Please design the beam for the upper axis of a bench cross slide. Heights are from its underside, widths from its centreline.

- Two hardened 8 mm rods at ±15.5, 38 up, carry the rollers, which reach in to ±17.8 between 32.5 and 43.5 up.
- The carriage's opening is 46 wide up to 32, then 40 wide up to 44.
- A 15 mm belt runs 40 up and returns 17 up. Its clamp is 16.8 wide and reaches down to 36.5.
- End blocks: M4 screws at ±8, 7.5 up, and ±5.5, 29 up.
- Below: M5 slot-5 nuts at ±14.5. Two 5.47 mm tongues, 1.5 high, span 89 mm at +14.5, within 5 mm of mid-length, and set it square.
- Sides: M3 switch nuts, 26.3 up.

A 105 mm carriage needs 300 mm of travel between 6.5 mm bumpers. It carries 30 kg up to 125 mm beyond its support plate. Dry rooms, 300 a year.

Slots, channel, hollow and rod seats all run the full length, so this is an extrusion in 6063-T6, sawn to 450 mm. That leaves 450 - 105 - 13 = 332 mm of travel.

The section is 45 mm wide up to a shoulder at 31.5, which clears the rollers by 1 mm. Above it, lips curl over the rods. They are extruded slightly open and rolled shut to a 7.98 mm seat, so they grip the rods along their length. Their tops, at 43.5, pass 0.5 below the carriage.

The channel between the lips is 17.8 wide, 0.5 clear of the clamp on each side. Its floor is a 4 mm web, and the hollow below takes the return run. The M4 holes are open ports in the section, so they need only tapping, 11 mm deep.

An extruded slot mouth is too loose to set the beam square. One is milled to 5.5 mm over 110 mm, which leaves the tongues 0.03 mm of play.

CAD program (build123d, mm):

```python
"""Y profile."""

import math
from build123d import *

SIDES = (-1, 1)
DOWN = (Align.CENTER, Align.CENTER, Align.MAX)
THREAD_PITCH = {3: 0.5, 4: 0.7, 5: 0.8, 6: 1}
Y_LENGTH = 450
WIDTH = 45
SHOULDER_Z = 31.5
NECK_Y = 17.3
ROD_D, ROD_Y, ROD_Z = 8, 15.5, 38
CHANNEL_Y, LIP_Z, LIP_R, LIP_TIP_R = 8.9, 43.5, 4, 1.2  # the lip is thickest at its root, where the rod lifts it
ROD_GRIP = 0.02
CHANNEL_Z, CEILING_Z = 35, 31  # floor of the channel, and top of the hollow under it
WALL = 2
RIB_Z, RIB_PITCH, RIB_COUNT, RIB_DEPTH = 9.5, 1.5, 8, 0.3
SWITCH_SLOT_Z, SWITCH_MOUTH = 26.3, 3.2
SWITCH_LIP, SWITCH_W, SWITCH_DEPTH = 1.4, 5.8, 4.3  # for ISO 4032 M3 nuts
SLOT_Y = 14.5
SLOT_MOUTH, SLOT_LIP, SLOT_W, SLOT_DEPTH, SLOT_BEVEL = 5.2, 1.8, 8.4, 6.3, 1.8  # slot 5 of 20-series profiles
KEYSEAT_L, KEYSEAT_W = 110, 5.5  # one slot's mouth is milled to H8 for the support plate's tongues
LOW_PORT = (8, 7.5)
HIGH_PORT = (5.5, 29)
PORT_M, PORT_BOSS_R, PORT_SLIT, PORT_THREAD = 4, 3.7, 1.8, 11
PORTS = [(side * y, z) for y, z in (LOW_PORT, HIGH_PORT) for side in SIDES]


def tap_drill(m):
    return m - THREAD_PITCH[m]


def bored(d, depth):
    Cylinder(d / 2, depth, align=DOWN, mode=Mode.SUBTRACT)


def across(x, way=1):
    """The plane square to the slide at x, facing that way along it; its y is up."""
    return Plane((x, 0, 0), x_dir=(0, way, 0), z_dir=(way, 0, 0))


def near(sketch, *points):
    """The sketch's corners at these points."""
    return [sketch.vertices().sort_by_distance((*p, 0))[0] for p in points]


def profile_section(lift=0):
    """lift: how far the lips stand open before they are rolled."""
    half, top = WIDTH / 2, LIP_Z + lift
    seat_r, seat_z = (ROD_D - ROD_GRIP * (not lift) + lift) / 2, ROD_Z + lift / 2
    mouth = math.sqrt(seat_r ** 2 - (NECK_Y - ROD_Y) ** 2)
    inner_y, switch_y = half - WALL, half - SWITCH_DEPTH - WALL
    floor_z, switch_z = SLOT_DEPTH + WALL, SWITCH_SLOT_Z - SWITCH_W / 2 - WALL
    boss_in, boss_out = (HIGH_PORT[0] + side * PORT_BOSS_R for side in SIDES)
    hollow = [(LOW_PORT[0] - PORT_BOSS_R, WALL), (LOW_PORT[0] - PORT_BOSS_R, LOW_PORT[1]), (LOW_PORT[0], LOW_PORT[1]), (LOW_PORT[0], floor_z), (inner_y, floor_z),
              (inner_y, switch_z), (switch_y, switch_z), (switch_y, CEILING_Z), (boss_out, CEILING_Z), (boss_out, HIGH_PORT[1]), (boss_in, HIGH_PORT[1]), (boss_in, CEILING_Z)]
    with BuildSketch() as section:
        Polygon((0, 0), (half, 0), (half, SHOULDER_Z), (NECK_Y, SHOULDER_Z), (NECK_Y, top), (CHANNEL_Y, top), (CHANNEL_Y, CHANNEL_Z), (0, CHANNEL_Z), align=None)
        with Locations((ROD_Y, seat_z)):
            Circle(seat_r, mode=Mode.SUBTRACT)
        fillet(near(section, (CHANNEL_Y, top)), LIP_R)
        fillet(near(section, (NECK_Y, top)), LIP_TIP_R)
        fillet(near(section, (half, SHOULDER_Z), (CHANNEL_Y, CHANNEL_Z)), 1.5)
        fillet(near(section, (half, 0), (NECK_Y, SHOULDER_Z)), 1)
        fillet(near(section, (NECK_Y, seat_z + mouth), (NECK_Y, seat_z - mouth)), 0.4)
        # Hollow for the belt's return run, with open screw ports
        Polygon((0, WALL), *hollow, (0, CEILING_Z), align=None, mode=Mode.SUBTRACT)
        fillet(near(section, hollow[0], *hollow[4:7]), 1)
        fillet(near(section, hollow[7]), 5)
        fillet(near(section, hollow[8], hollow[11]), 1.5)
        with Locations(LOW_PORT, HIGH_PORT):
            Circle(PORT_BOSS_R)
            Circle(tap_drill(PORT_M) / 2, mode=Mode.SUBTRACT)
        with Locations((LOW_PORT[0], LOW_PORT[1] + PORT_BOSS_R / 2), (HIGH_PORT[0], HIGH_PORT[1] - PORT_BOSS_R / 2)):
            Rectangle(PORT_SLIT, PORT_BOSS_R + 1, mode=Mode.SUBTRACT)
        # Mounting slot
        slot = [(SLOT_MOUTH / 2, 0), (SLOT_MOUTH / 2, SLOT_LIP), (SLOT_W / 2, SLOT_LIP), (SLOT_W / 2, SLOT_DEPTH - SLOT_BEVEL), (SLOT_W / 2 - SLOT_BEVEL, SLOT_DEPTH)]
        Polygon(*[(SLOT_Y + y, z) for y, z in slot], *[(SLOT_Y - y, z) for y, z in slot[::-1]], align=None, mode=Mode.SUBTRACT)
        # Slot for limit switches
        with Locations((half - SWITCH_LIP / 2, SWITCH_SLOT_Z)):
            Rectangle(SWITCH_LIP, SWITCH_MOUTH, mode=Mode.SUBTRACT)
        with Locations((half - (SWITCH_LIP + SWITCH_DEPTH) / 2, SWITCH_SLOT_Z)):
            RectangleRounded(SWITCH_DEPTH - SWITCH_LIP, SWITCH_W, 0.4, mode=Mode.SUBTRACT)
        # Ribbed band
        with Locations(*[(half, RIB_Z + k * RIB_PITCH) for k in range(RIB_COUNT)]):
            Polygon((0, RIB_PITCH / 3), (-RIB_DEPTH, 0), (0, -RIB_PITCH / 3), align=None, mode=Mode.SUBTRACT)
        mirror(about=Plane.YZ)
    return section.sketch


length = Y_LENGTH
keyseat = True
lift = 0

section = across(0) * profile_section(lift)
with BuildPart() as part:
    extrude(section, amount=length / 2, both=True)
    with Locations(*[across(end * length / 2, end) for end in SIDES]), Locations(*PORTS):
        bored(PORT_M, PORT_THREAD)
    if keyseat:
        with BuildSketch(), Locations((0, SLOT_Y)):
            SlotOverall(KEYSEAT_L, KEYSEAT_W)
        extrude(amount=SLOT_LIP, mode=Mode.SUBTRACT)

result = part.part
```
